Chips must not fall into the slot that the cross feed nut runs in. The slot is 100 mm wide, in the flat top of the knee's dovetail, and the saddle slides over it. When the saddle is fully back, 55 mm of slot lies open in front of it.

Measure forward from the saddle's front face and up from the knee's flat ways. The dovetail's top is at 22 mm and 190 mm wide. A rubber wiper 4 mm thick lies on the saddle's face, held by three M4 screws at height 29 mm, in the middle and 80 mm to each side; you may share them. With the saddle fully forward, a fixed housing stands 62 mm in front of its face, and a bracket below 22 mm passes underneath.

Coolant and hot chips land on it; there is no other load. We need 200 a year.

The length has a narrow window: past 55 mm to cover the slot, short of 62 mm to miss the housing. I let the plate reach 60 mm, which laps the slot's end by 5 mm and leaves 2 mm at the front.

It carries only chips, so 0.91 mm steel sheet is enough, laser-cut, folded once and zinc plated against coolant. The flat leg floats 0.3 mm above the dovetail and still passes over the bracket, but it stays off the way only if the fold is held: 1° too open drops the front edge by 1 mm, onto the dovetail. The drawing must therefore ask for 89° to 90° between the legs, which lifts that edge by 1 mm at most. The screw holes' slack could take another 0.25 mm, so tighten the screws with a 0.3 mm shim under the fold. At 176 mm it is far wider than the 100 mm slot, yet stays inside the dovetail's top.

The upright leg lies on the wiper and rises to 35 mm. Three 4.5 mm holes take the wiper's own screws, so the plate also spreads their grip along the rubber. The inside bend radius equals the sheet's thickness, which keeps the bend clear of the 8 mm screw heads.

The part in build123d (millimetres):

```python
"""Chip plate. The origin lies on the saddle's front face, level with the knee's flat ways and in the middle of the slot; y points up and z forward."""

from build123d import *

X, Y, Z = Vector(1, 0, 0), Vector(0, 1, 0), Vector(0, 0, 1)
CUT = Mode.SUBTRACT
CLEAR = {3: 3.4, 4: 4.5, 5: 5.5, 6: 6.6, 8: 9, 10: 11, 12: 13.5, 16: 17.5}
CROSS_HIGH = 22
WIPER_T = 4
CHIP_PLATE = (88, 56, 0.91)


def at(point=(0, 0, 0), way=Z, turn=0):
    """A place whose z points along way, turned about it."""
    way = Vector(way).normalized()
    side = Y if abs(way.X) > 0.99 else X
    return Plane(Vector(point), x_dir=side - way * side.dot(way), z_dir=way).location * Rot(0, 0, turn)


def grid(place, us, vs):
    return [place * Pos(u, v, 0) for v in vs for u in us]


def lifted(places, height):
    return [place * Pos(0, 0, height) for place in places]


def holes(places, *steps, mode=CUT):
    """At each place, diameters to their depths along -z; a negative depth is a counterbore above it."""
    for d, depth in steps:
        with Locations(*lifted(places, -depth / 2)):
            Cylinder(d / 2, abs(depth), mode=mode)


def folded(place, path, width, t):
    """A strip bent along the path of its middle, with an inside radius of one thickness; the width lies along the place's z."""
    points = [Vector(p) for p in path]
    ways = [(b - a).normalized() for a, b in zip(points, points[1:])]
    mitres = [Z.cross(u + v) * (t / 2 / (1 + u.dot(v))) for u, v in zip(ways[:1] + ways, ways + ways[-1:])]
    with BuildSketch() as sketch:
        Polygon(*[p - m for p, m in zip(points, mitres)], *[p + m for p, m in zip(points, mitres)][::-1], align=None)
        for corner, mitre, u, v in zip(points[1:], mitres[1:], ways, ways[1:]):
            for side in (-1, 1):
                fillet(sketch.vertices().sort_by_distance(corner + mitre * side)[0], t if side * u.cross(v).Z > 0 else 2 * t)
    extrude(place * sketch.sketch, width, dir=Plane(place).z_dir)


WIPER_SCREWS = grid(Pos(0, 0, WIPER_T), (-80, 0, 80), (CROSS_HIGH + 7,))

half, length, t = CHIP_PLATE
low, near = CROSS_HIGH + 0.3 + t / 2, WIPER_T + t / 2
with BuildPart() as plate:  # in front of the saddle, over the slot of the cross nut
    folded(at(X * -half, X), [(CROSS_HIGH + 13, near), (low, near), (low, WIPER_T + length)], 2 * half, t)
    holes(WIPER_SCREWS, (CLEAR[4], -t))

result = plate.part
```
